Please design the strut that keeps a walking robot's right foot level. It hangs from a stud on the shin and holds the outer side of the foot.

Upper end: an M2 stud pointing sideways, with 1.7 mm free between two washers. Lower end: a tab on the foot, 1.6 mm thick, with a 1.2 mm hole running fore and aft, countersunk from both faces. With the robot standing level, the hole is 38.7 mm below the stud, 11.5 mm behind it and 4.8 mm further out.

The strut must swivel at both ends, carry about 2.5 N in pull and push, and unhook without tools other than pliers. Soldered parts vary, so its length has to be trimmed at assembly until the sole lies flat. One is needed, for indoor use.

One bent wire can be pivot, rod and adjuster together. I use 0.9 mm stainless 304, half-hard, which goes through the 1.2 mm hole and between the washers, and does not rust.

The upper eye is wound 280° to a 2.1 mm bore, so it turns freely on the stud. The lower end passes rearward through the tab, 5.4 mm from bend to bend, then turns outward in a 5.5 mm tail that keeps it in.

The kink, 16 mm below the eye, steps the wire about 8 mm rearward. Opening or closing it with pliers changes the length. It also bends the wire: its corner lies 6.2 mm off the line of pull, so 2.5 × 6.2 = 15.5 N mm, or about 215 MPa. Half-hard wire takes that without setting; soft wire would be near its yield.

Bends have a 1.35 mm radius on the centreline, one wire diameter inside.

The model, in OpenSCAD:

```openscad
// Right strut.

$fn = 96;

RIGHT = -1;
X = [1, 0, 0];
BOARD = 1.6;
NUT_H = 1.6;
WASHER_H = 0.3;
THRUST_H = 0.3;
LEG_LAYER = BOARD + THRUST_H;
HIP_PLATE_X = 24;
BAR = 35;  // between pivots
LEG_Y = 4.5;
ANKLE_Z = -2 * BAR;
REAR_SHIN_X = HIP_PLATE_X + 2 * LEG_LAYER;  // outer face
CROUCH = 12;  // thighs and shins from upright, standing level
ARM = 19.5;  // from the knee to the stud
SOLE_Z = ANKLE_Z - 10.5;
FOOT_Z = SOLE_Z + BOARD;
TAB_X = 40.2;
TAB_Y = -10.8;
TAB_HOLE_H = 4.4;
BALL_W = 4.8;
WIRE = 0.9;
WIRE_BEND = 1.35;
WIRE_EYE = 1.5;
WIRE_WRAP = 280;
WIRE_ROOM = 1.7;  // between the washers on the stud
KINK_DROP = 16;
KINK = [-2.4, 8, -1.5];  // trimmed by hand
HOOK_HALF = 2.7;
HOOK_RISE = 8;
HOOK_TAIL = 5.5;
STUD_EYE_X = REAR_SHIN_X + BALL_W + NUT_H + WASHER_H + WIRE_ROOM / 2;

// The middle of the hook, where it lies in the tab when the robot stands level.
hook = [
    RIGHT * (TAB_X - STUD_EYE_X),
    TAB_Y - LEG_Y + BAR * sin(CROUCH) + ARM,
    FOOT_Z + TAB_HOLE_H - ANKLE_Z - BAR * cos(CROUCH)
];
through = HOOK_HALF * [0, cos(HOOK_RISE), sin(HOOK_RISE)];
kink = [0, -WIRE_EYE, -KINK_DROP];

// From the eye down through the kink, which trims the length, to the tail of the hook.
corners = [
    [0, -WIRE_EYE, 0],
    kink,
    kink + KINK,
    hook - through,
    hook + through,
    hook + through - X * HOOK_TAIL
];

function unit(v) = v / norm(v);
function steps(angle) = ceil($fn * angle / 360);

// Paths are lists of [point, direction].
function eye() =
    let (n = steps(WIRE_WRAP))
    [for (k = [n:-1:0])
        let (a = WIRE_WRAP * k / n)
        [WIRE_EYE * [0, -cos(a), sin(a)], [0, -sin(a), -cos(a)]]];

// The arc of radius r that rounds the corner b between a and c.
function bend(a, b, c, r) =
    let (
        u = unit(b - a),
        v = unit(c - b),
        turn = acos(u * v),
        inward = unit(v - u * (u * v)),
        start = b - u * r * tan(turn / 2),
        n = steps(turn)
    )
    [for (k = [0:n])
        let (f = turn * k / n)
        [start + r * (sin(f) * u + (1 - cos(f)) * inward),
         cos(f) * u + sin(f) * inward]];

// Carries the vector e, square to direction t0, over to direction t1 without twist.
function carry(e, t0, t1) = e - (e * t1) / (1 + t0 * t1) * (t0 + t1);

// Round wire of diameter d along a path; e is square to the path's first direction.
module wire(path, d, e) {
    n = $fn;
    last = len(path) - 1;
    sides = [for (i = 0, s = e;
                  i <= last;
                  i = i + 1, s = i <= last ? carry(s, path[i - 1][1], path[i][1]) : s) s];
    points = [for (i = [0:last], j = [0:n - 1])
        let (a = 360 * j / n)
        path[i][0] + d / 2 * (cos(a) * sides[i] + sin(a) * cross(path[i][1], sides[i]))];
    skin = [for (i = [0:last - 1], j = [0:n - 1])
        let (p = i * n + j, q = i * n + (j + 1) % n)
        each [[p, p + n, q + n], [p, q + n, q]]];
    ends = [
        [for (j = [0:n - 1]) j],
        [for (j = [n - 1:-1:0]) last * n + j]
    ];
    polyhedron(points = points, faces = concat(skin, ends), convexity = 6);
}

tail = len(corners) - 1;
path = concat(
    eye(),
    [for (i = [1:tail - 1]) each bend(corners[i - 1], corners[i], corners[i + 1], WIRE_BEND)],
    [[corners[tail], unit(corners[tail] - corners[tail - 1])]]
);

wire(path, WIRE, X);
```
